- The walking surface of a small humanoid's foot, on hall floors and artificial turf, 10 to 35 °C.
- It mates with the flat underside of an aluminium foot plate: 176 long, and before rounding 80 wide at the toe, tapering to 74 at the heel. Corner radii are 30 at the toe and 24 at the heel.
- The plate's underside must stand 6 mm above the floor.
- Four screw heads lie in recesses in that underside, just below its surface.
- Load: up to 220 N on one foot, also on the toe edge, with twisting when the robot turns.
- It wears out, so a technician must be able to replace it cheaply.
- 2,000 a year.

Grip, some cushioning and a fixed 6 mm height: a flat piece of natural rubber sheet gives all three. A moulded tread would need a tool of its own, while a steel-rule die cuts this outline from stock sheet in one stroke. That also keeps the spare cheap.

The outline follows the plate but stays 0.8 mm inside it all round, so it is 174.4 long and, with its corners rounded, 77.4 wide at the toe. The rubber's edge is then not the first thing to catch on a step or another foot and peel.

The sole has no holes. It is bonded over its whole face, which resists twisting better than a few screws and leaves no metal that could reach the floor. The price is that the plate's four screws can only be reached by peeling it off.

The model, in CadQuery:

```python
"""Sole. The origin is on the ankle joint, 38 above the floor; z is up, and the toe points to -y."""

import cadquery as cq

ANKLE_HEIGHT = 38

TOE = -114
HEEL = 62
FOOT_X = 39
SOLE_THICK = 6
SOLE_INSET = 0.8

corner = 30
w, r = FOOT_X - SOLE_INSET, corner - SOLE_INSET
toe, heel = TOE + SOLE_INSET, HEEL - SOLE_INSET

sole = (
    cq.Workplane("XY", origin=(0, 0, -ANKLE_HEIGHT))
    .polyline([(-w - 1, toe), (w + 1, toe), (w - 2, heel), (2 - w, heel)])
    .close()
    .extrude(SOLE_THICK)
    .edges("|Z").edges("<Y").fillet(r)
    .edges("|Z").edges(">Y").fillet(r - 6)
)

result = sole
```
